In a drum pad's rod clamp, this part is pushed by an M6 screw against an upright rod of 9.5 to 10.5 mm. Distances run forward from its back in the open position, on the screw's axis. The clamped rod's near side lies 10.6 to 11.8 mm forward; travel is limited to 5.5 mm. The rod enters through 14.5 mm holes centred 13 mm forward, in two steel legs 34 mm apart, and must not catch on the way. Plastic ribs 34.8 mm apart guide the sides. Two return springs, 7 mm across and 31 long when free, push from seats 34 mm forward and 11.5 mm to each side. The screw delivers up to 3 kN. We make 60,000 a year.

Pressing and sintering suits a piece with one section along the rod, and at this volume it avoids milling the groove. The groove is 12 mm across, to take the thickest rod, and its bottom lies 7.5 mm from the back. The jaw then closes on a 10.5 mm rod after 3.1 mm and on a 9.5 mm rod after 4.3.

The punches flare both ends of the groove by 2 mm at 30 degrees, leaving a 0.2 mm land. The flare reaches just past the edge of the legs' holes, so a rod pushed in from either end meets a slope and no step beyond that narrow land.

A height of 33.2 mm and a width of 34 mm leave 0.4 mm of play on each side. The back is thick only behind the groove, where the screw presses; the sides are 7 mm. Pockets for the springs, 7.5 mm across and 3.5 deep, lie across the pressing direction and are drilled afterwards. Blackening and oil protect the steel.

CAD program (OpenSCAD, mm):

```openscad
// Clamp jaw.

$fn = 96;

STEEL_T = 2.5;
BRACKET_X = 153;
BRACKET_Z = [5, 44];
NUT_T = 6;
JAW_X = BRACKET_X - STEEL_T - NUT_T;  // its back, when open
JAW_GROOVE_X = 137;
JAW_GROOVE_D = 12;
// both ends of the groove flare out past the rod hole
JAW_LEAD = 2;
JAW_LEAD_ANGLE = 30;
JAW_LAND = 0.2;
JAW_L = 12.5;
JAW_W = 34;
JAW_SIDE_L = 7;
JAW_PLAY = 0.4;
JAW_H = BRACKET_Z[1] - BRACKET_Z[0] - 2 * (STEEL_T + JAW_PLAY);
SPRING_Y = 11.5;
POCKET_D = 7.5;
POCKET_L = 3.5;
STUD_D = 6;

eps = 0.01;

// The jaw as it is pressed: the punches form the rod's lead-in at both ends of the groove.
module jaw_blank() {
    side = JAW_SIDE_L - JAW_L;
    r = JAW_GROOVE_D / 2;
    end = JAW_H / 2;
    root = end - (JAW_LEAD - JAW_LAND) / tan(JAW_LEAD_ANGLE);
    groove_x = JAW_GROOVE_X - JAW_X - r;

    // The boss on the back; its shoulders run on past the jaw and are trimmed to size.
    half = [[0, STUD_D], [side, 1.5 * STUD_D], [side, JAW_W], [-2 * JAW_L, JAW_W]];

    // The jaw's section: its back at x = 0, the groove for the rod in its front.
    module section() {
        offset(r = 0.5) offset(delta = -0.5)
            difference() {
                intersection() {
                    // Rounds the boss's corners and the roots of its flanks by 2.
                    offset(r = -2) offset(r = 4) offset(delta = -2)
                        polygon(concat(half, [for (i = [len(half) - 1 : -1 : 0]) [half[i][0], -half[i][1]]]));
                    translate([-JAW_L, -JAW_W / 2])
                        square([JAW_L, JAW_W]);
                }
                translate([groove_x, 0])
                    circle(r = r);
            }
    }

    module lead_in() {
        translate([groove_x, 0, 0])
            rotate_extrude()
                polygon([
                    [0, root], [r + JAW_LAND, root], [r + JAW_LEAD, end],
                    [r + JAW_LEAD, end + eps], [0, end + eps]
                ]);
    }

    difference() {
        linear_extrude(height = JAW_H, center = true)
            section();
        lead_in();
        mirror([0, 0, 1])
            lead_in();
    }
}

module pockets() {
    for (y = [SPRING_Y, -SPRING_Y])
        translate([-JAW_L - eps, y, 0])
            rotate([0, 90, 0])
                cylinder(d = POCKET_D, h = POCKET_L + eps);
}

difference() {
    jaw_blank();
    pockets();
}
```
